- Completes the silhouette of a lizard-shaped classroom robot, level with the top of its body.
- Datum: middle of the body's rear edge, on the underside of its 3.2 mm top plate; x forward, z up.
- The plate has two slots open to the rear at y ±16.5, each 2.6 wide and 5.2 deep, and an M3 hole 5.9 ahead of the edge.
- Under the plate the body is open to the rear: 38 wide at the edge, 10 high above the bay of an optional servo, and 11.3 deep to a cross wall.
- Pupils will snatch the robot up by the tail: 13.5 N upward at the tip.
- No sharp points; children handle it.
- 100 a year, each also sold as a spare.

Being lifted by the tip sets the joint. A tongue 30 mm wide and 4 mm thick reaches nearly 11 mm under the body's plate, and one M3 screw clamps it there. With the tip 65 mm out, 13.5 N bends the tongue at the edge with 880 N·mm, or 11 MPa. The plate sees about 12 MPa at the gullet 51 mm from the tip, where it is 33 mm wide. The screw, 5.9 mm ahead of the edge, holds about 150 N. Two prongs, 2.2 mm wide, sit in the slots and stop the tail from turning about the screw.

The tail itself is a flat 3.2 mm plate, flush with the body's top, with teeth along one side and a hollow curve along the other. The tail ends in a spike of about 38°. Rounded to 0.4 mm, the sharpest corner that the nozzle draws, it could still prick a hand or an eye, so the end and the tips of the teeth are rounded to 2 mm in plan. The gullets and the two corners against the body keep 0.4 mm.

It is filament-printed solid in PLA with its top on the bed, so the beads run in the plane that bends. The tongue sits lower than the plate; a ramp joins the two, and the tongue needs some support in printing.

The part in CadQuery (millimetres):

```python
"""Tail. The origin is 92.5 ahead of the brief's datum, so the body's rear edge is at x = -92.5; y, z and the way up are the brief's."""

import cadquery as cq

PLATE = 3.2  # the tail and the body's top plate: 16 layers
GAP = 0.2  # between printed faces that push together
CORNER_R = 0.4  # the sharpest corner that the nozzle draws
BLUNT_R = 2  # the tail's end and the tips of its teeth, so that they don't prick
M3_CLEAR, LEAD_IN = 3.4, 0.4
REAR_X = -92.5
REAR_Y = 22
TAIL_TEETH = [(-96.5, -27.5), (-106, -20), (-112, -25), (-121, -14.5), (-127, -18), (-135, -5), (-143, -5.5), (-148, 8.5), (-156, 9.5), (-158, 25)]
TAIL_HOLLOW, TAIL_ROOT_Y = (-123, 10.5), 21
TONGUE_L, TONGUE_W, TONGUE_T, TONGUE_RAMP = 11, 30, 4, 7  # the tail screw clamps it under the chassis's top
PRONG_Y, PRONG_W, PRONG_L, TAIL_SCREW_X = 16.5, 2.2, 5, -86.6


root = REAR_X - GAP
tips = [x for x, _ in TAIL_TEETH[::2] + TAIL_TEETH[-1:]]  # the teeth, and the tail's end
tail = (
    cq.Workplane("XY")
    .polyline([(root, TAIL_ROOT_Y), (root, -REAR_Y), *TAIL_TEETH])
    .threePointArc(TAIL_HOLLOW, (root, TAIL_ROOT_Y))
    .close()
    .extrude(PLATE)
)
tail = tail.edges("|Z").filter(lambda e: round(e.Center().x, 2) not in tips).fillet(CORNER_R)
tail = tail.edges("|Z").filter(lambda e: round(e.Center().x, 2) in tips).fillet(BLUNT_R)

prongs = (
    cq.Workplane("XY")
    .pushPoints([(root, side * PRONG_Y) for side in (-1, 1)])
    .box(PRONG_L, PRONG_W, PLATE, centered=(False, True, False))
)
tail = tail.union(prongs).edges("|Z").edges(">X").chamfer(LEAD_IN)

tongue = (
    cq.Workplane("XZ")
    .polyline([(root - TONGUE_RAMP, 0), (root - 2, -TONGUE_T), (root + TONGUE_L, -TONGUE_T), (root + TONGUE_L, 0)])
    .close()
    .extrude(TONGUE_W / 2, both=True)
    .faces(">X")
    .edges("|Y")
    .chamfer(LEAD_IN)
)
tail = tail.union(tongue)

result = tail.copyWorkplane(cq.Workplane("XY", origin=(TAIL_SCREW_X, 0, PLATE))).hole(M3_CLEAR)
```
